- Intermediate shaft in a robot joint's gear case. It takes torque from a wheel and passes it to the joint's last wheel.
- Heights along the shaft count from the joint's bolting face.
- Last wheel: 104 teeth, module 2.5, pressure angle 20°, from 52 to 80 mm; centre distance 151.25 mm.
- The driven wheel on this shaft: 80 teeth, module 1.5, from 82 to 100 mm; its bore is free.
- Taper roller bearings 30204 (20 mm bore) at both ends, their inner rings against shoulders at 48 and 117 mm.
- Torque 107 N m rated, 229 N m peak, in both directions.
- Runs in oil. 1,000 a year, for two joints per robot.

The centre distance leaves a 17-tooth pinion of 42.5 mm pitch diameter. At rated torque its teeth carry 107/0.02125 = 5.0 kN, and the contact stress is 474·√(5,035/(28·42.5)·1.16) = 1,050 N/mm². That calls for a case-hardened surface, so the shaft is 16MnCr5: turned, hobbed, hardened, then ground on seats and flanks.

The pinion is cut into the shaft. Slid on over a 28 mm seat with a key, it would keep only 0.8 mm between keyway and tooth root. It is 32 mm wide and overlaps its mate by 2 mm at each end.

The driven wheel sits right behind it, against the pinion's end face, on a 28.04 mm seat. Pressed into a 28 mm bore, that holds about 340 N m by friction of 0.12, above the peak. An 8 mm keyway adds a positive lock. Beside the seats the shaft drops to 27.5 mm, so the wheel slides freely until it reaches its seat.

The part in build123d (millimetres):

```python
"""Main slow shaft."""

import math
from collections import namedtuple
from types import SimpleNamespace as Sizes
from build123d import *

LEAD_IN = 0.5
SEAT = {20: 0.013, 120: 0.022}  # shafts of taper rollers up to a diameter: m5
BALL_SEAT = 0.005
THIN_SEAT = 0.011  # k5, at its top; the preload is set with the rings on their seats
WHEEL_FIT = {14: 0.02, 20: 0.03, 28: 0.04}  # by diameter, for the keyed wheels, which are pressed on cold
KEY = {14: Sizes(wide=4, high=4, long=8, sunk=2.5), 20: Sizes(wide=6, high=6, long=12, sunk=3.5), 28: Sizes(wide=8, high=7, long=22, sunk=4)}  # DIN 6885 A, by diameter
BACKLASH = 0.01  # off each tooth; axis 3 runs free down to -8 C, axes 1 and 2 with their gears 15 K warmer than the case
PRESSURE_ANGLE = 20
PITCH = {3: 0.5, 4: 0.7, 5: 0.8, 6: 1, 8: 1.25, 10: 1.5, 12: 1.75, 16: 1.5, 25: 1.5, 26: 1.5, 30: 1.5}
BALL_BEARING = {"6202": (15, 35, 11), "6000": (10, 26, 8), "6804": (20, 32, 7), "626": (6, 19, 6)}
THIN_BEARING = {"71816": (80, 100, 10), "71810": (50, 65, 7), "71806": (30, 42, 7)}  # angular contact, 25 degrees, in preloaded pairs back to back
TAPER_BEARING = {"32924": (120, 165, 29), "32916": (80, 110, 20), "30204": (20, 47, 15.25), "30202": (15, 35, 11.75)}  # ISO 355
THRUST_BEARING = {"F6-12M": (6, 12, 4.5), "F10-18M": (10, 18, 5.5)}  # grooved washers with caged balls
NEEDLE_BEARING = {"HK1010": (10, 14, 10), "HK1015": (10, 14, 15), "HK1210": (12, 16, 10)}
BEARING = BALL_BEARING | THIN_BEARING | TAPER_BEARING | NEEDLE_BEARING | THRUST_BEARING


class Teeth(namedtuple("Teeth", "module count low high shift", defaults=[0])):
    """A spur gear's teeth, from low to high along its axis."""
    pitch = property(lambda t: t.module * t.count)
    tip = property(lambda t: t.pitch + 2 * t.module * (1 + t.shift))
    root = property(lambda t: t.pitch - 2 * t.module * (1.25 - t.shift))


def polar(r, angle, about=(0, 0)):
    return about[0] + r * math.cos(math.radians(angle)), about[1] + r * math.sin(math.radians(angle))


def heading(a, b):
    return math.degrees(math.atan2(b[1] - a[1], b[0] - a[0]))


def ring_of(count, circle, start=0, about=(0, 0)):
    return [polar(circle / 2, start + 360 * k / count, about) for k in range(count)]


LARGE_MOTOR = Sizes(name="Large motor", flange=100, plate=12, frame=84, body=134, cap=76, length=184, pilot=95, circle=115, screw=8, screw_length=25,
                    shaft=22, nose=14, socket=14, socket_depth=24, pin=(4, 20), torque=5.4)
MAIN = Sizes(  # axes 1 and 2, 132 : 1
    name="Main", motor=LARGE_MOTOR, bearing="32924", slow_bearing="30204", fast_bearing="6202",
    wheel=Teeth(2.5, 104, 52, 80), slow_pinion=Teeth(2.5, 17, 50, 82), slow_wheel=Teeth(1.5, 80, 82, 100),
    fast_pinion=Teeth(1.5, 17, 81, 103), fast_wheel=Teeth(1.25, 78, 103, 115), motor_pinion=Teeth(1.25, 17, 102, 116),
    slow_seat=28, fast_seat=20, collar=132, collar_low=49, collar_high=103, stub=80, length=147, bore=62, web=12, rim=232,
    bolt=12, bolt_circle=92, dowel=8, nose=6, floor=48, split=60, roof=117, top=146, flange=8, skin=7, hub=90, screw=8, screws=12, spout=25)


def facing(turn):
    return lambda x=0, y=0, z=0: Pos(x, y, z) * turn


up = facing(Rot(0, 0, 0))
rear = facing(Location(Plane.YZ))


def outline(circles, inset=0):
    """The face inside the circles and their tangents, made smaller all round by inset."""
    normals = [heading(a, b) - math.degrees(math.acos(max(-1, min(1, (a[2] - b[2]) / math.dist(a[:2], b[:2])))))
               for a, b in zip(circles, circles[1:] + circles[:1])] if len(circles) > 1 else []
    if not normals:
        return Face(Wire.make_circle(circles[0][2] - inset, Plane(origin=circles[0][:2])))
    arcs = []
    for (x, y, r), start, end in zip(circles, normals[-1:] + normals, normals):
        sweep = (end - start) % 360 if r > 0 else -((start - end) % 360)
        radius = max(r - inset, min(r, 3)) if r > 0 else r - inset
        centre = polar((r - inset - radius) / max(math.cos(math.radians(sweep / 2)), 0.1), start + sweep / 2, (x, y))
        arcs.append([polar(radius, start + sweep * k / 2, centre) for k in range(3)])
    edges = []
    for arc, following in zip(arcs, arcs[1:] + arcs[:1]):
        edges.append(Edge.make_three_point_arc(*arc))
        if math.dist(arc[2], following[0]) > 1e-3:
            edges.append(Edge.make_line(arc[2], following[0]))
    return Face(Wire(edges))


def polygon(points):
    return Face(Wire.make_polygon([Vector(*p) for p in points]))


def pad(at, sketch, low, high, mode=Mode.ADD):
    """Extrudes a sketch, or an outline, from low to high along the z of a place."""
    sketch = outline(sketch) if isinstance(sketch, list) else sketch
    return extrude(at * Pos(0, 0, low) * sketch, high - low, dir=Plane(at).z_dir, mode=mode)


def spun(points, at=Location(), mode=Mode.ADD):
    """Revolves points (diameter, z) about the z of a place."""
    return revolve(at * polygon([(d / 2, 0, z) for d, z in points]), Axis(at.position, Plane(at).z_dir), mode=mode)


def stepped(start, *steps, inside=False, sharp=(), lead=LEAD_IN):
    """Points (diameter, z) of a shaft or bore from its steps (diameter, up to z), with a lead-in on each edge."""
    way, points = -1 if inside else 1, []
    for k, (d, end) in enumerate(steps):
        before, after = (min(lead, way * (d - steps[j][0]) / 2) if 0 <= j < len(steps) else lead for j in (k - 1, k + 1))
        points += [(d - 2 * way * before, start), (d, start + before)] if before > 0.1 and d and d not in sharp else [(d, start)]
        points += [(d, end - after), (d - 2 * way * after, end)] if after > 0.1 and d and d not in sharp else [(d, end)]
        start = end
    return [p for p, q in zip(points, [(0, math.inf)] + points) if math.dist(p, q) > 1e-6]


Round = namedtuple("Round", "outside bore teeth hexagon", defaults=[(), None, 0])


def turned(shape):
    """Revolves a Round, and gives it its teeth and hexagon."""
    teeth = shape.teeth
    outside = [(teeth.root - 0.2 if teeth and d == teeth.tip else d, z) for d, z in shape.outside]
    spun(outside + list(shape.bore or [(0, outside[0][1]), (0, outside[-1][1])])[::-1])
    if teeth:
        pad(up(), Face(tooth_ring(teeth), [Wire.make_circle(teeth.root / 2 - 0.6)]), teeth.low, teeth.high)
    if shape.hexagon:
        pad(up(), hexagon(shape.hexagon), outside[0][1], outside[-1][1], Mode.SUBTRACT)


def hexagon(flats):
    return polygon(ring_of(6, flats / math.cos(math.radians(30))))


def half_tooth(radius, pitch_radius, thickness):
    """Half the angle that an involute tooth takes at a radius, in degrees."""
    pressure = math.radians(PRESSURE_ANGLE)
    there = math.acos(min(1, pitch_radius * math.cos(pressure) / radius))
    return math.degrees(thickness / (2 * pitch_radius) + math.tan(pressure) - pressure - math.tan(there) + there)


def tooth_ring(teeth):
    pressure = math.radians(PRESSURE_ANGLE)
    thickness = teeth.module * (math.pi / 2 + 2 * teeth.shift * math.tan(pressure)) - BACKLASH
    root, tip = teeth.root / 2, teeth.tip / 2
    foot = max(root, teeth.pitch / 2 * math.cos(pressure))
    flank = [(r, half_tooth(r, teeth.pitch / 2, thickness)) for r in (foot, (foot + tip) / 2, tip)]
    edges, step = [], 360 / teeth.count
    for k in range(teeth.count):
        for side in (-1, 1):
            edges.append(Edge.make_three_point_arc(*[polar(r, k * step + side * half) for r, half in flank]))
            if foot > root:
                edges.append(Edge.make_line(*[polar(r, k * step + side * flank[0][1]) for r in (root, foot)]))
        edges.append(Edge.make_line(polar(tip, k * step - flank[2][1]), polar(tip, k * step + flank[2][1])))
        edges.append(Edge.make_line(polar(root, k * step + flank[0][1]), polar(root, (k + 1) * step - flank[0][1])))
    return Wire(edges)


Cut = namedtuple("Cut", "kind at size depth above rough", defaults=[0, 0])
DRILL_POINT = math.tan(math.radians(20)) / 2  # 140 degrees


def pilot_of(cut):
    """Diameter and depth of the hole that is drilled for a cut."""
    if cut.kind == "tap":
        return round(cut.size - PITCH[cut.size], 2), cut.depth + 2 * PITCH[cut.size]
    return (round(cut.size - 0.2, 1), cut.depth + 1) if cut.kind == "ream" else (cut.size, cut.depth)


def machine(features):
    """Cuts a list of holes and pockets."""
    tools = []
    for cut in features:
        if cut.kind == "pocket":
            tools.append(cut.at * Solid.extrude(Pos(0, 0, cut.above) * outline(cut.size), (0, 0, -cut.above - cut.depth)))
            continue
        points = [(cut.size, cut.above), (cut.size, -cut.depth)]
        if cut.kind == "bore":
            points = [(cut.size + 2 * LEAD_IN, 0), (cut.size, -LEAD_IN), points[1]]
        d, depth = pilot_of(cut)
        if cut.kind in ("tap", "ream"):
            points += [(d, -cut.depth), (d, -depth)]
        point = d * DRILL_POINT if cut.kind in ("tap", "ream", "drill") and d < 20 else 0
        points = [(0, points[0][1]), *points, (0, -depth - point)]
        tools.append(cut.at * Solid.revolve(polygon([(d / 2, 0, z) for d, z in points]), 360, Axis.Z))
    add(tools, mode=Mode.SUBTRACT)


def seat_of(bearing):
    d = BEARING[bearing][0]
    if bearing in TAPER_BEARING:
        return d + next(over for largest, over in SEAT.items() if d <= largest)
    return d + (BALL_SEAT if bearing in BALL_BEARING else THIN_SEAT if bearing in THIN_BEARING else 0)


def width_of(bearing):
    return BEARING[bearing][2]


def stage_of(t, kind):
    """The slow or the fast intermediate shaft of a train, with what it carries."""
    return Sizes(train=t, name=f"{t.name} {kind}", **{part: getattr(t, f"{kind}_{part}") for part in ("bearing", "pinion", "wheel", "seat")})


def pinion_shaft(s):
    t, journal, width, collar = s.train, seat_of(s.bearing), math.floor(width_of(s.bearing) - 0.5), s.seat - 0.5
    return Round(stepped(t.floor - width, (journal, t.floor), (collar, s.pinion.low), (s.pinion.tip, s.pinion.high), (s.seat + WHEEL_FIT[s.seat], s.wheel.low + KEY[s.seat].long + 1),
                         (collar, t.roof), (journal, t.roof + width), sharp=[s.pinion.tip], lead=0.4), teeth=s.pinion)


def key_outline(key):
    return [(side * (key.long - key.wide) / 2, 0, key.wide / 2) for side in (-1, 1)]


def keyway(s):
    key = KEY[s.seat]
    return Cut("pocket", rear(s.seat / 2, 0, s.wheel.low + (key.long + 1) / 2) * Rot(0, 0, 90), key_outline(key), key.sunk, 0.5)


s = stage_of(MAIN, "slow")
shape = pinion_shaft(s)
features = [keyway(s)]

with BuildPart() as piece:
    turned(shape)
    if features:
        machine(features)

result = piece.part
```
